Insulating body of a rail-mounted terminal block; 2,000,000 a year. Millimetres; x = 0 middle, y = 0 face towards the next block, z = 0 rail base.

- Pitch 5.2; 800 V; 105 °C; V0.
- Rail 15×5.5, lips 1 thick, centred x 0.4. Snaps on by hand, off by blade; 60 N wire pull.
- Copper bar 28×4.5×0.75, y 0.1–4.6, underside z 18.45; collars x ±6.7–13, down to z 15.45, and x −0.2–2.7, down to z 17.65.
- Two clamp springs, 4.1 wide: bends, inside radius 1.45, centred (±6.6, 23.3); legs need a stop after 26.5°.
- U-spring 3.2 wide, x −3.2–1.4, lowest z 14.75.
- Cover 0.8 thick, x ±14.35, z 11.4–17.5; cups behind, x ±6.8–13.5; pegs (±4.9, 14.4), 1.85 over corners.
- From above: wires leaning 15° outward, ferrule collars 4.7; blades 3.5×0.5 at x ±8.7; probe 2 at −5.7; jumper 1×1.6 at 1.5.
- End-plate holes: 1.4 at (−2.55, 32.2), (6.15, 32.2); 1.2 at (15.85, 12.7), (−15.85, 14.2).

Bar, springs and cover all have to enter, and the pitch is tight, so the body is a tray: open at y = 0, with a 0.6 mm back wall that also insulates the next block. This wall thins to 0.5 mm behind the bar and to 0.4 mm behind the funnels. At this volume it is injection moulded in PA6 V0, drawn across its width with 0.5° draft.

Everything that enters from above is formed by one upright slide, so each passage narrows downward. The wires lean 15°, but the funnels' inner walls stand upright to let the slide out. Each funnel breaks through the open face, which gives the 4.7 mm ferrule collar room.

Bosses fill the clamp springs' bends and stop their legs. The bar lies in a slot with 0.15 mm to spare at each end.

On the rail, one side is a rigid hook. The other is a nose on a two-legged loop, moulded 0.4 mm into the lip's edge so that it stays pressed. A pocket at the loop's outer end takes the release blade. Thick places are cored to 0.8 mm webs.

CAD program (build123d, mm):

```python
"""Housing."""

from build123d import *

WIDTH = 5.2
DRAFT = 0.5
BACK_WALL = 0.6
FLOOR = WIDTH - BACK_WALL
MID = 2.5  # middle plane of the metal parts and passages
LEAD_IN, LEAD_ANGLE, CHAMFER = 0.2, 40, 0.3
RAIL_W = 15
RAIL_H = 5.5
RAIL_T = 1
RAIL_X = 0.4
LATCH_GRIP = 0.4  # the latch is moulded this far into the lip's edge, and so presses on it
HOOK_X, LATCH_X = RAIL_X + RAIL_W / 2, RAIL_X - RAIL_W / 2 + LATCH_GRIP
CATCH_Z = RAIL_H - RAIL_T - 0.15
CATCH_FLAT, NOSE_DROP = 0.55, 0.2  # the nose rises as it is pushed aside; its dropped tip still finds the lip's underside
TOP = RAIL_H + 30.8
BAR_L, BAR_W, BAR_T, BAR_Z = 28, 4.5, 0.75, 18.45
BAR_Y = -0.15  # the strip's middle lies before that of the collars
WIRE_TILT = 15
CLAMP_WINDOW = (7.4, 12.3, 2.75, 0.3)
U_Z = 14.9
BLADE_X, BLADE_T, BLADE_W = 1.5, 1, 1.6  # the jumper's blade
CHANNEL_X, CHANNEL_Z, DECK_Z, END_X = 1.8, 28.8, 30.9, 17.25
RIB_Z, RIB_PITCH, RIB_H, RIB_W = 17.4, 2, 0.5, 0.7
TOWER = [(-4.2, TOP, 0.5), (-3.3, TOP, 0.35), (-3.3, 35.7, 0.2), (-3.6, 35.6, 0.1), (-3.6, 35.05),
         (-0.8, 34, 0.3), (-0.2, 29.8, 0.5), (-0.4, CHANNEL_Z, 0.5)]
GUSSET, TOWER_FOOT = [(-7.1, DECK_Z), (-4.2, 32.9)], [(8.7, DECK_Z)]
FLANK = [(11, DECK_Z, 0.5), (12.3, 30.55), (12.7, 30.2), (14.8, 29.65), (15.3, 29.75),
         (17.3, 29.2, 0.6), (17.3, 28.1), (17.2, 27.9), (17.75, 26, 1), (17.75, 25.1, 0.5),
         (17.1, 25.1, 0.2), (16.9, 25.3, 0.2), (16.1, 25.3, 0.3), (16.1, 24.5, 0.3), (16.4, 24.1, 0.3),
         (16.4, 22, 0.3), (16.1, 21.6, 0.3), (16.1, 20.8, 0.3), (16.9, 20.8, 0.2), (17.1, 21, 0.2),
         (17.75, 21, 0.5), (17.75, 20.1, 1), (END_X, 18.3, 1)]
FOOT = [(END_X, 10.7, 0.3), (17.65, 10.1, 0.5), (17.65, 5.4, 1.2), (7.1, 0.55, 0.8), (6.15, 1, 0.5),
        (6, CATCH_Z - 0.15, 0.3), (HOOK_X, CATCH_Z, 0.15), (HOOK_X, RAIL_H), (5.3, RAIL_H), (4.3, RAIL_H + 0.1),
        (-4.2, RAIL_H + 0.1), (-5.2, RAIL_H), (-5.8, RAIL_H, 0.15), (-5.8, 6.9, 0.3), (-3.9, 8.2, 0.3),
        (-3.9, 9.7, 0.5), (-3.5, 10.6, 0.5), (-4.25, 11.95, 0.35)]
LATCH = [(-6.45, 7.5, 12), (LATCH_X, CATCH_Z, 0.15),
         (LATCH_X + CATCH_FLAT, CATCH_Z, 0.5), (-5.7, CATCH_Z - NOSE_DROP, 0.15), (-6.1, 0.7, 2.2),
         (-18.5, 0.7, 1.3), (-18.8, 4.4, 0.55), (-17.1, 4.4, 1),
         (-16.3, 4.8, 0.7), (-17.45, 9.2, 12), (-16.9, 12.1, 0.3), (-END_X, 12.5, 0.5), (-END_X, 13.4, 0.2),
         (-18, 13.8, 0.4), (-18, 14.4, 0.4), (-END_X, 14.8)]
LOOP = [(-15.9, 12.6, 0.2), (-15.4, 12.6, 0.2), (-15.4, 9.8, 1.5), (-7.7, 9.8), (-5.8, 11.85, 0.25),
        (-5.25, 11.55, 0.25), (-7, 8.4, 10), (-8.25, 4.3, 1.5), (-7.2, 3, 0.8), (-7.45, 1.5, 1.1),
        (-15.2, 1.5, 0.5), (-15.3, 4.6, 8), (-16.5, 9.3, 10)]
FIN = [(-13.2, 10.3), (-11, 6.6, 1), (-8.8, 4.4, 0.3), (-8.35, 5.1, 0.5), (-8, 6.4, 1), (-8.05, 8.4, 0.3),
       (-8.3, 8.6), (-8.3, 9.4), (-7.9, 9.45, 0.3), (-7.5, 10.3)]
LATCH_STOP = [(-13.1, 10.3), (-10.9, 6.65, 1), (-9.5, 5.2, 0.3), (-9.15, 6.4, 0.5), (-9.9, 10.3)]  # behind the fin
FIN_T, SET_BACK = 1.6, 1.9  # the latch's inner leg passes behind the fin
SET_BACK_ZONE = [(-15, 0), (-5, 0), (-5, 5), (-6.1, 5), (-6.1, 7.3), (-4.3, 11.5), (-5.7, 11.5), (-7.5, 8),
                 (-8.55, 4), (-9, 2), (-15, 2)]
RAMP_X, RAMP_Z = (-14.3, -11.4), (11.4, 7.7)
FOOT_POCKET = [(-3, 10.2, 0.5), (15.1, 10.2, 0.5), (15.9, 11.1, 0.3), (16.35, 11.1, 0.25), (16.35, 6.4, 0.4),
               (7.9, 2.4, 0.35), (7.5, 3.1, 0.35), (9.2, 4.1, 0.5), (9.2, 6.7, 1), (-4.5, 6.7, 0.25), (-3, 7.8, 0.5)]
LABEL_POCKET = [(-4, 21.2, 0.15), (-1.2, 21.2, 0.15), (-1.2, 27.7, 0.15), (-4, 27.7, 0.15)]
WEBBED, WEB = [(FOOT_POCKET, 2.2), (LABEL_POCKET, 2.8)], 0.8  # cored from the back too
TOWER_CORE = [(-3.6, 28.4, 0.3), (-1.1, 28.4, 0.3), (-1.1, 30.8, 0.3), (-3.6, 30.8, 0.3)]  # in the back
PORT_RECESS = [(-6.5, 30, 0.2), (-4.45, 30, 0.2), (-4.45, 27.65), (-3.5, 27.65), (-3.5, 23.8), (-5.3, 25.9, 0.5),
               (-6.5, 25.9, 0.2)]
LABEL_STEP = [(-3.9, 19.6), (-2.1, 19.6), (-2.1, 21.6), (-3.9, 21.6)]
SQUARE_POCKET = [(4.8, 27.7, 0.2), (6.8, 27.7, 0.2), (6.8, 25.85, 0.2), (5.7, 25.85, 2), (4.8, 25.25, 0.2)]
FOOT_MOUTH = [(-4.3, 8.5), (-2.5, 8.5), (-2.5, 9.4), (-4.3, 9.4)]
FIN_POCKET = [(-8, 9.35), (-9.3, 9.35, 0.5), (-10, 9.95, 0.8), (-11.4, 9.2, 0.9), (-10.2, 7.1, 3), (-8.85, 6.1, 0.35),
              (-9.2, 8.55, 0.6), (-8, 8.7)]
RELEASE_POCKET = [(-16.6, 5.5), (-16.15, 4.2, 3), (-16.1, 1.5, 0.55), (-17.3, 1.5, 0.55), (-17.3, 2.5, 0.5),
                  (-16.8, 2.8, 0.1), (-18.3, 5)]  # takes the blade that draws the latch back
POCKETS = [(PORT_RECESS, 0.5), (LABEL_STEP, 0.1), (SQUARE_POCKET, WIDTH - WEB), (FOOT_MOUTH, 1.3), (FIN_POCKET, 0.9),
           (RELEASE_POCKET, FLOOR)]
END_POCKET, END_DEPTH = [(15.4, 17.6, 0.2), (14.9, 17.8, 0.2), (14.9, 20.1, 0.5), (14.3, 20.7, 0.2), (15.55, 22.1, 0.2),
                         (15.55, 20.5, 0.3), (16.45, 19.6, 0.3)], 2.8
END_BEVEL, BEVEL_DEPTH, BEVEL_ANGLE = [(15.65, 23.3), (13.5, 20.25), (15.65, 20.25)], 1.5, 15
MARKER_LEDGE, LEDGE_DEPTH = [(-2.8, 35.2), (-3.25, 34.5, 0.3), (-3.1, 33.7, 0.2), (-2.3, 34.05, 0.5), (0, 33.15), (0, 35.2)], 3
TOWER_HOLES = [(CHANNEL_X + hand * 4.35, 32.2, 1.4) for hand in (1, -1)]  # (x, z, diameter), for an end plate's pegs
END_HOLES = [(15.85, 12.7, 1.2), (-15.85, 14.2, 1.2)]
HOLE_DEPTH = 3.5
SLOT_X, SLOT_LO, SLOT_HI = BAR_L / 2 + 0.15, BAR_Z - 0.05, BAR_Z + BAR_T + 0.2
SLOT_DEPTH = MID + BAR_Y + BAR_W / 2 + 0.1
BAR_SLOT = [(-SLOT_X, SLOT_LO), (SLOT_X, SLOT_LO), (SLOT_X, SLOT_HI), (-SLOT_X, SLOT_HI)]
SLOT_RELIEF = [(12.4, 19), (13.8, 19.8, 0.3), (14, 19)]
CHAMBER = [(6.5, 19), (4.7, 21.4), (4.7, 25.2, 1.8), (7.75, 25.2, 1.6), (8.3, 24.2), (9.2, 23.1), (9.1, 22.7),
           (10.5, 21.8), (10.5, 20), (11.6, 19)]
BOSS = [(5.4, 24.5, 1.1), (7.95, 24.5, 1.25), (7.75, 21.7, 4), (8.45, 20.1, 0.4), (7.55, 19.8, 0.35), (5.4, 23, 1.2)]
COLLAR_ROOM = [(6.5, 18.8), (6.5, 17), (12.8, 17), (13.3, 18.8)]
TIP_ROOMS = [[(-4, 19), (-2, 19), (-2, 20.2), (-3.6, 20.2), (-4, 19.8)], [(0, 19), (2.9, 19), (2.9, 20.2), (0, 20.2)]]
BAY = [(-14.7, 17.7, 1.2), (-14.7, 11, 0.6), (-7.6, 11, 0.4), (-6.45, 12.3, 0.4), (-3.6, 12.3, 1.2), (-2.95, 11, 0.3),
       (14.7, 11, 0.6), (14.7, 17.7, 1.2)]
ISLAND = [(-6.4, 18), (-6.4, 12.05), (-3.75, 12.05), (-3.15, 11.3), (-2.6, 12.7, 0.5), (6.4, 12.7, 1.5), (6.4, 18)]
ISLAND_CORE = [(-5.8, 15.75, 0.2), (-3.85, 15.75, 0.2), (-4.05, 16.85, 0.2), (-5.8, 16.85, 0.2)]
U_FLOOR, U_STOP = U_Z - 0.35, U_Z + 0.3  # hold the spring as a jumper is pushed in and pulled out
U_ROOM = [(-3.75, 18.8), (-2.95, U_FLOOR, 1.5), (2.3, U_FLOOR, 0.4), (2.3, 17.2), (2.95, 17.2),
          (2.95, 18.8)]  # takes the jumper's blade to 3.9 under the bar
U_BOSS = [(-2, 18.3), (-2, U_STOP, 1.05), (0.4, U_STOP, 1.2), (0.4, 17.1), (-0.4, 17.5), (-0.4, 18.3)]
ENTRY_X, ENTRY_Z = 14.1, 30.1
MOUTH = [(0, 0.1, 6.2, 4.5, 1.9), (0, -0.8, 4.4, 3.8, 1.8)]  # along the wire
FUNNEL_WINDOW, WINDOW_DEPTH = [(15.75, 30.75), (13.7, 23.1, 0.5), (11.05, 23.8, 1), (13.1, 31.45)], 1
WINDOW_LIP = 0.4
FUNNEL = [(13.4, TOP + 1, 6.3, 4.7, 1.7), (13.4, 29, 6.1, 4.55, 1.65), (12.65, 23.3, 4.5, 4.45, 1.6),
          (11.5, 19, 2.1, *CLAMP_WINDOW[2:])]  # takes the 4.7 collar of a 2.5 mm2 ferrule, DIN 46228-4
TOOL_SLOT = [(8.85, TOP + 1, 2.2, 4, 0.2), (8.85, 30.8, 2.05, 3.85, 0.2),
             (8.7, 22.4, 1.15, 3.7, 0.2)]  # ISO 2380 screwdriver 3.5 x 0.5, with its taper
TEST_PORT = [(-5.6, TOP + 1, 2.6, 2.7, 0.4), (-5.7, 24.2, 2.1, 2.3, 0.4)]  # 2 mm probe
JUMPER_SLOT = [(CHANNEL_X, TOP + 1, 3.8, 3.7, 0.3), (CHANNEL_X, 22.5, 3.4, 3.3, 0.3),
               (BLADE_X, 20, BLADE_T + 0.3, BLADE_W + 0.3, 0.2)]
INSERT_T = 0.8
CUP_SEAT, SEAT_Y = [(8.2, 10.8), (8.5, 11.4), (11.5, 11.4), (11.8, 10.8)], 1.5  # the housing takes the wire's push
PEGS, PEG_HOLE, PEG_L = [(hand * 4.9, 14.4) for hand in (1, -1)], 1.6, 2.5


def mirrored(corners, about=0):
    return [(2 * about - x, *rest) for x, *rest in reversed(corners)]


def both(corners, about=0):
    return [corners, mirrored(corners, about)]


def grip_ribs(count):
    levels = [RIB_Z - n * RIB_PITCH for n in range(count)]
    return [c for z in levels for c in ((END_X, z + RIB_W / 2), (END_X + RIB_H, z, 0.1), (END_X, z - RIB_W / 2))]


def side(y):
    return Plane.XZ.offset(-y)


def prism(corners, start, end, taper=DRAFT):
    """An outline drawn across the block, narrowing from y = start to y = end."""
    with BuildPart() as solid:
        with BuildSketch(side(start)):
            with BuildLine():
                FilletPolyline([c[:2] for c in corners], radius=[sum(c[2:]) for c in corners], close=True)
            make_face()
        extrude(amount=start - end)
        if taper:
            walls = solid.faces().filter_by(Plane.XZ, reverse=True)
            draft(walls, Plane((0, start, 0), z_dir=(0, end - start, 0)), taper)
    return solid.part


def passage(sections, plane=Plane((0, MID, 0))):
    with BuildPart() as solid:
        for x, z, length, width, radius in sections:
            with BuildSketch(plane.offset(z)), Locations((x, 0)):
                RectangleRounded(length, width, radius)
        loft(ruled=True)
    return solid.part


def passages():
    """The two funnel mouths, then the ways for wires, tools, probe and jumper."""
    mouths = [passage(MOUTH, Plane(Location((hand * ENTRY_X, MID, ENTRY_Z), (0, hand * WIRE_TILT, 0)))) for hand in (1, -1)]
    lip = Plane(Location((0, WINDOW_LIP, ENTRY_Z), (DRAFT - 90, 0, 0)))
    funnels = [passage(sections).split(lip) for sections in both(FUNNEL)]
    return mouths + funnels + [passage(sections) for sections in (*both(TOOL_SLOT), TEST_PORT, JUMPER_SLOT)]


def housing_body():
    """The housing's outside and back."""
    towers = GUSSET + TOWER + mirrored(TOWER, CHANNEL_X) + TOWER_FOOT
    with BuildPart() as body:
        add(prism(towers + FLANK + grip_ribs(3) + FOOT + LATCH + mirrored(FLANK + grip_ribs(2)), 0, WIDTH))
        add(prism(LOOP, 0, WIDTH, -DRAFT), mode=Mode.SUBTRACT)
        add([prism(FIN, 0, FIN_T, 0), prism(LATCH_STOP, FIN_T, WIDTH)])
        for corners, depth in WEBBED:
            add(prism(corners, WIDTH, depth + WEB), mode=Mode.SUBTRACT)
        add([prism(corners, WIDTH, WEB) for corners in both(TOWER_CORE, CHANNEL_X)], mode=Mode.SUBTRACT)
    return body.part


def latch_set_back():
    """What the latch's beam and inner leg lack on the open side."""
    with BuildPart() as room:
        add(prism(SET_BACK_ZONE, 0, SET_BACK, 0))
        with BuildSketch(Plane.XY):
            Polygon((RAMP_X[0], 0), (0, 0), (0, SET_BACK), (RAMP_X[1], SET_BACK), align=None)
        extrude(amount=TOP, mode=Mode.INTERSECT)
        with BuildSketch(Plane.YZ):
            Polygon((0, 0), (SET_BACK, 0), (SET_BACK, RAMP_Z[1]), (0, RAMP_Z[0]), align=None)
        extrude(amount=-END_X, mode=Mode.INTERSECT)
    return room.part


pockets = WEBBED + POCKETS + [(c, LEDGE_DEPTH) for c in both(MARKER_LEDGE, CHANNEL_X)]
pockets += [(BAR_SLOT, SLOT_DEPTH)] + [(c, WINDOW_DEPTH) for c in both(FUNNEL_WINDOW)]
pockets += [(c, FLOOR) for c in (U_ROOM, *TIP_ROOMS, *both(ISLAND_CORE))]
pockets += [(c, FLOOR) for room in (SLOT_RELIEF, CHAMBER, COLLAR_ROOM) for c in both(room)]
for corners, (_, z, d) in zip(both(END_POCKET), END_HOLES):  # each ends above its hole
    pockets.append(([(corners[0][0], z + d, 0.1), *corners, (corners[-1][0], z + d, 0.1)], END_DEPTH))
with BuildPart() as housing:
    add(housing_body())
    add(latch_set_back(), mode=Mode.SUBTRACT)
    add(prism(BAY, 0, FLOOR), mode=Mode.SUBTRACT)
    add(prism(ISLAND, FLOOR, INSERT_T) - prism(U_ROOM, INSERT_T + LEAD_IN, INSERT_T, -LEAD_ANGLE))
    add([prism(corners, FLOOR, SEAT_Y) for corners in both(CUP_SEAT)])
    add([prism(corners, 0, depth) for corners, depth in pockets], mode=Mode.SUBTRACT)
    add([prism(corners, 0, BEVEL_DEPTH, BEVEL_ANGLE) for corners in both(END_BEVEL)], mode=Mode.SUBTRACT)
    add([prism(corners, LEAD_IN, 0, -LEAD_ANGLE) for corners in (BAR_SLOT, *both(CHAMBER))], mode=Mode.SUBTRACT)
    add(passages(), mode=Mode.SUBTRACT)
    add(prism(U_BOSS, FLOOR, INSERT_T))
    chamfer(housing.edges(Select.LAST).group_by(Axis.Y)[0], LEAD_IN)
    add([prism(corners, FLOOR, 0) for corners in both(BOSS)])
    chamfer(housing.edges(Select.LAST).group_by(Axis.Y)[0], CHAMFER)
    for x, z, d in TOWER_HOLES + END_HOLES:
        with Locations(side(0)), Locations((x, z)):
            CounterSinkHole(d / 2, d / 2 + CHAMFER, HOLE_DEPTH, 90)
    with Locations(side(INSERT_T)), Locations(*PEGS):
        Hole(PEG_HOLE / 2, PEG_L + 0.5)

result = housing.part
```
